- Role: the piston rod that lifts a loose mould bottom, with the glass on it, out of an open mould. Heights are from the deck, rod down.
- Piston: iron, 22 mm thick, from 36 to 58 mm.
- Gland: 20 mm bore with seal and wiper, from 189 to 213 mm.
- Mould bottom: its flat stem ends at 322 mm. The rod must stay 5 mm clear of it while the table turns.
- Table: its bosses round the stems come down to 320 mm, and must pass over the rod too.
- Stroke 105 mm at up to 320 mm/s, with 1.56 kN.
- An air sensor looks across the axis at 17 mm height, its tip 8 mm from the axis. It must find steel within 3 mm when the rod is down. The well round it has its floor at 7 mm.
- Falling glass chips.
- 10 a year.

The gland asks for a smooth, straight 20 mm shank, so I start from bright C45 bar, grind it to 19.95 mm and turn only the end. The shank is 259 mm long, which puts its flat top at 317 mm, 5 mm below the stem and 3 mm below the table's bosses.

At the foot it steps down to an M12 stud. The shoulder sits on the piston, so the lifting force passes through the shoulder and not the thread. A relief groove lets the thread run up to it.

The stud is 42 mm long: 22 mm through the piston and 20 mm beyond. That tail ends at 16 mm, just past the sensor's axis and 2 mm from its tip, so the rod itself reports that it is down, with no separate flag to come loose. It stays 9 mm above the well's floor. The upper end has only a small chamfer, to pass the seals.

The part in OpenSCAD (millimetres):

```openscad
// Push-up rod. Its stud runs on through the piston, and stands before the sensor when the rod is clear of the table. z = 0 at the shoulder, 58 mm above the deck.

$fn = 96;

FIT = 0.05;
BASE_TOP = 180;
TABLE_TOP = 580;
RIM_H = 80;
SPIGOT = 6;
PUSH_TAIL = 20;
PUSH_STROKE = 105;
PUSH_FOOT_T = 30;
PUSH_TUBE_L = 139;
PUSH_GAP = 5;
ROD_D = 20;

PUSH_PISTON_T = PUSH_TUBE_L - 2 * SPIGOT - PUSH_STROKE;
PUSH_PISTON_Z = BASE_TOP + PUSH_FOOT_T + SPIGOT;
d = ROD_D;
length = TABLE_TOP - RIM_H + 2 - PUSH_GAP - PUSH_PISTON_Z - PUSH_PISTON_T;
thread = 12;
under = PUSH_PISTON_T + PUSH_TAIL;

r = (d - FIT) / 2;
t = thread / 2;
pitch = 1.75;
edge = 0.5;
lead = 0.7 * pitch;
groove_r = (thread - 1.5 * pitch) / 2;
groove_w = 2 * pitch;

// Half the section of a round piece, as (radius, z), with lead-in chamfers.
module section() {
    polygon([
        [0, -under],
        [t - lead, -under],
        [t, -under + lead],
        // thread runout groove below the shoulder
        [t, -groove_w],
        [groove_r, -groove_w],
        [groove_r, 0],
        // rod
        [r - edge, 0],
        [r, edge],
        [r, length - edge],
        [r - edge, length],
        [0, length]
    ]);
}

rotate_extrude() section();
```
